The mouth of a column's outer tube needs a neat, safe end. Datum: the mouth, on the axis.

The outer tube is 110 x 70 with corners of 4 and a 2 mm wall; its inner corners are filled by screw ports, but the middle 90 and 50 of its walls are flat. The tube that slides through it is 100 x 60 with corners of 10.5, and can shift 0.25 sideways. Guide pads sit in the gap from 12 below the mouth.

A head with an opening of 112 x 72 leaves the outer tube when it is raised, and must find its way back over it, without a ledge that could catch a finger. At the lowest position a gearbox stops 13 above the mouth. The part must close off most of the 3 mm gap between the tubes and carry no load. We make 400 columns a year.

The shape is a thin frame with a feathered nose and tongues. At 400 a year that doesn't earn a mould, so it is sintered in PA12.

The frame is 110 x 70, flush with the tube. Its opening is the sliding tube plus 0.7 all round, more than the 0.25 that the tube can shift, so it closes most of the gap without rubbing.

Above 3 mm the outside tapers, and ends 12 up in an edge 0.5 thick, 1 mm under the gearbox. The top is 102.4 x 62.4, so an opening of 112 x 72 catches it with 4.8 to spare a side and is led down onto the tube. The slope also cuts the 5 mm step between the tubes to 1.2.

Four tongues reach 9 into the gap, on the flat middles of the walls and 3 short of the pads. They are 1.9 thick and leave 0.4 behind them for adhesive.

The part in CadQuery (millimetres):

```python
"""Outer collar. Its feathered nose leads the head's liner onto the outer tube, and leaves no ledge for a finger."""

import cadquery as cq

LEAD_IN = 0.5
OUTER = (110, 70, 4)
MIDDLE = (100, 60, 10.5)
TUBE_WALL = 2
TUBE_GAP = 3
PAD_W = 20
COLLAR_T, COLLAR_TONGUE, COLLAR_PLAY, COLLAR_GLUE, COLLAR_NOSE, COLLAR_EDGE = 3, 9, 0.7, 0.4, 12, 0.5


def grown(size, by):
    """A rounded rectangle's width, depth and corner, that much further out."""
    return size[0] + 2 * by, size[1] + 2 * by, size[2] + by


def rounded(width, depth, corner):
    """A rounded rectangle."""
    return cq.Sketch().rect(width, depth).vertices().fillet(corner).reset()


def collar(size, guided):
    """A wiper frame that is bonded on a tube's mouth; the adhesive also fills the gap behind its four tongues."""
    bore = cq.Workplane("XY").placeSketch(rounded(*grown(guided, COLLAR_PLAY))).extrude(COLLAR_T)
    frame = cq.Workplane("XY").placeSketch(rounded(*size)).extrude(COLLAR_T).cut(bore)
    for plane, half, wide in (("XZ", size[0] / 2, PAD_W), ("YZ", size[1] / 2, 2 * PAD_W)):
        wall = half - TUBE_WALL
        tongue = (
            cq.Workplane(plane)
            .polyline([
                (wall - COLLAR_GLUE, 0),
                (wall - COLLAR_GLUE, 1 - COLLAR_TONGUE),
                (wall - COLLAR_GLUE - LEAD_IN, -COLLAR_TONGUE),
                (wall - TUBE_GAP + COLLAR_PLAY, -COLLAR_TONGUE),
                (wall - TUBE_GAP + COLLAR_PLAY, 0),
            ])
            .close()
            .extrude(wide / 2, both=True)
        )
        frame = frame.union(tongue).union(tongue.rotate((0, 0, 0), (0, 0, 1), 180))
    return frame


nose = (
    cq.Workplane("XY", origin=(0, 0, COLLAR_T))
    .placeSketch(
        rounded(*OUTER),
        rounded(*grown(MIDDLE, COLLAR_PLAY + COLLAR_EDGE)).moved(cq.Location(cq.Vector(0, 0, COLLAR_NOSE - COLLAR_T))),
    )
    .loft()
)
bore = cq.Workplane("XY").placeSketch(rounded(*grown(MIDDLE, COLLAR_PLAY))).extrude(COLLAR_NOSE)

result = nose.cut(bore).union(collar(OUTER, MIDDLE))
```
